A roller chain links a gearmotor to a 20 mm shaft 84 mm behind it, and pulls the two together with up to 3.4 kN, whichever way it drives. This piece keeps them apart and lets a fitter set the chain's tension. On the shaft it holds a 20 × 42 × 12 mm ball bearing. Level with the shaft's axis, the motor bracket's wall stands 48 mm ahead of it, with a 6.1 mm hole that guides an M6 stud; two nuts, each 5.2 mm high, go between wall and stay. There is 15 mm of room along the shaft, between the chain and the next bearing's spacer, and a clutch nose 26 mm across reaches to the bearing on the chain's side. Behind the nose, 2 mm short of the bearing, the clutch has a flange 38 mm across, which turns with the shaft. It works in a dry hull; 25 a year are wanted.

Since the chain only ever pulls motor and shaft together, the stay is always in compression. The force runs from the stud straight into the near side of the bearing, and the far side of the eye just keeps the bearing in place. So 4 mm of wall round the 42 mm seat is enough. On the seat, 3,400 N over 42 × 12 mm is 6.7 MPa.

I mill it from 14 mm thick 6061: 12 mm for the bearing and a 2 mm shoulder on the chain's side. The shoulder's 35 mm bore touches only the outer ring and lets the clutch nose through. But the clutch's 38 mm flange ends 2 mm short of the bearing, so a plain 2 mm shoulder would have no gap to it, and would rub. The stay's face on the chain's side therefore has a recess round the bore, 40 mm across and 0.5 mm deep. It keeps the flange 0.5 mm clear, and leaves 1.5 mm of shoulder. The seat is bored 0.02 mm under size for a press fit, with a 0.5 mm lead-in.

Toward the motor the eye tapers to a 14 mm wide end, 36 mm from the shaft's axis. That leaves 12 mm to the bracket, room for both nuts and some adjustment. The M6 thread is 10.5 mm deep, in the middle of the thickness, and its tap hole stops short of the bearing seat.

The part in OpenSCAD (millimetres):

```openscad
// Chain stay. An eye on the flipper shaft. The nuts on its stud push the motor away: they tension the chain, and keep its pull off the hull

$fn = 96;

PITCH = 1;  // M6, ISO coarse thread
LEAD_IN = 0.5;
B6004 = [20, 42, 12, 27, 35];
PRESS = 0.02;
STAY_T = 14;
STAY_R = 25;
STAY_NECK = 7;
STAY_REACH = 36;
STAY_THREAD = 10;
STAY_RELIEF = [40, 0.5];  // keeps the shoulder off the clutch's turning flange: diameter, depth

EYE_ROUND = 18;
SHOULDER_X = -14;
SHOULDER_ROUND = 10;
eps = 0.01;


module outline() {
    taper = atan2(STAY_R - STAY_NECK, STAY_REACH + SHOULDER_X);
    hull() {
        for (side = [-1, 1]) {
            translate([STAY_R - EYE_ROUND, side * (STAY_R - EYE_ROUND)])
                circle(EYE_ROUND);
            translate([SHOULDER_X + SHOULDER_ROUND * tan(taper / 2), side * (STAY_R - SHOULDER_ROUND)])
                circle(SHOULDER_ROUND);
        }
        polygon([[-STAY_REACH, -STAY_NECK], [0, 0], [-STAY_REACH, STAY_NECK]]);
    }
}


// A thread at its major diameter, and the tap drill's hole below it.
module tapped_hole(d, depth, pitch = PITCH) {
    translate([0, 0, -depth])
        cylinder(d = d, h = depth + eps);
    translate([0, 0, -depth - 2 * pitch])
        cylinder(d = d - pitch, h = depth + 2 * pitch);
}


module bearing_seat() {
    translate([0, 0, -STAY_T - eps])
        cylinder(d = B6004[4], h = STAY_T + 2 * eps);
    translate([0, 0, -B6004[2]])
        cylinder(d = B6004[1] - PRESS, h = B6004[2] + eps);
    translate([0, 0, -2 * LEAD_IN])
        cylinder(r1 = B6004[1] / 2 - LEAD_IN, r2 = B6004[1] / 2 + LEAD_IN + eps, h = 2 * LEAD_IN + eps);
}


difference() {
    translate([0, 0, -STAY_T])
        linear_extrude(STAY_T)
            outline();
    bearing_seat();
    translate([0, 0, -STAY_T - eps])
        cylinder(d = STAY_RELIEF[0], h = STAY_RELIEF[1] + eps);
    translate([-STAY_REACH, 0, -STAY_T / 2])
        rotate([0, -90, 0])
            tapped_hole(6, STAY_THREAD + 0.5);
}
```
